We need the inner half of a hinge between a cardboard head and the card flap that it stands on. One piece a year.

The datum is the hinge line, along the outer lower edge of the head's back wall. The wall is 3 mm board with a 0.3 mm skin outside. Inside, it is 188 mm wide and clear for 90 mm upwards. The flap's top is clear for 29 mm in front of the line.

The head tips back by hand from 0° to 91°. The wall's edge rests on the flap and carries the weight. When someone lifts the head, the flap swings down and hangs from this piece with its circuit, 75 g in all. A separate strip closes the outside corner.

The opposite wall stands 0.3 mm above the flap. Whatever you put under the back wall must match that, or the head will rock. Use is indoors.

The 0.3 mm under the wall decides the material. A strip that joins the flap to the wall's inside, yet turns at the outer edge, must lie double under the wall. Each layer can then be only 0.15 mm, so I take clear PET packing film.

The strip is cut flat, 186 mm long, which leaves 1 mm at each end inside the 188 mm wall. It runs 24 mm along the flap to the hinge line, turns back over the wall's cut edge, and climbs 21 mm up the inside. That uses the full width of a 48 mm roll and stays within the clear 29 mm on the flap.

When the flap hangs, both leaves are upright and their adhesive is loaded mainly in shear. The film carries 0.74 N over 186 x 0.15 mm, about 0.03 MPa. I draw it at 45° open, with 0.25 mm bends.

The model, in OpenSCAD:

```openscad
// Hinge tape, drawn in section: x runs to the back, y up, and the length along z from 0.
//
// The hinge line is at x = 3.3, y = 3.15; the flap's underside is at y = 0.

$fn = 96;

BOARD = 3;
TAPE = 0.3;
TAPE_WIDE = 48;
TIP = 45;  // degrees open, as drawn
// clear tape; folded double under the back wall, it is as thick as the gap under the opposite wall
FILM = TAPE / 2;
FILM_R = 0.25;
// along the back wall's outer edge
HINGE_Y = BOARD + TAPE;
HINGE_Z = BOARD + FILM;
HINGE_LONG = 186;

// A point of the head, measured from the hinge, in depth and height.
function tipped(back, up) = [
    HINGE_Y + back * cos(TIP) + up * sin(TIP),
    HINGE_Z - back * sin(TIP) + up * cos(TIP)
];

// Along the flap to the hinge, back over the wall's cut edge, and up its inside.
function hinge_line() =
    let (
        inside = -BOARD - TAPE - FILM / 2,
        leaf = TAPE_WIDE / 2,
        y = HINGE_Y + FILM / 2 / tan(TIP),
        z = BOARD + FILM / 2
    )
    [[y - leaf, z], [y, z], tipped(inside, 0), tipped(inside, leaf - BOARD)];

function unit(v) = v / norm(v);
function left(v) = [-v.y, v.x];

// One face of a folded sheet, at a distance to the left of its middle line.
// The radius is that of the middle line's bends.
function side(corners, radius, distance) =
    let (last = len(corners) - 1)
    [
        corners[0] + distance * left(unit(corners[1] - corners[0])),
        for (i = [1 : last - 1])
            let (
                a = unit(corners[i] - corners[i - 1]),
                b = unit(corners[i + 1] - corners[i]),
                turn = atan2(cross(a, b), a * b),
                r = sign(turn) * radius,
                centre = corners[i] - a * radius * tan(abs(turn) / 2) + r * left(a),
                heading = atan2(a.y, a.x),
                steps = round($fn * abs(turn) / 360)
            )
            for (k = [0 : steps])
                let (h = heading + turn * k / steps)
                centre + (distance - r) * [-sin(h), cos(h)],
        corners[last] + distance * left(unit(corners[last] - corners[last - 1]))
    ];

// The cut edge of a folded sheet.
module section(corners, radius, thickness) {
    upper = side(corners, radius, thickness / 2);
    lower = side(corners, radius, -thickness / 2);
    polygon(concat(lower, [for (i = [len(upper) - 1 : -1 : 0]) upper[i]]));
}

linear_extrude(height = HINGE_LONG)
    section(hinge_line(), FILM_R, FILM);
```
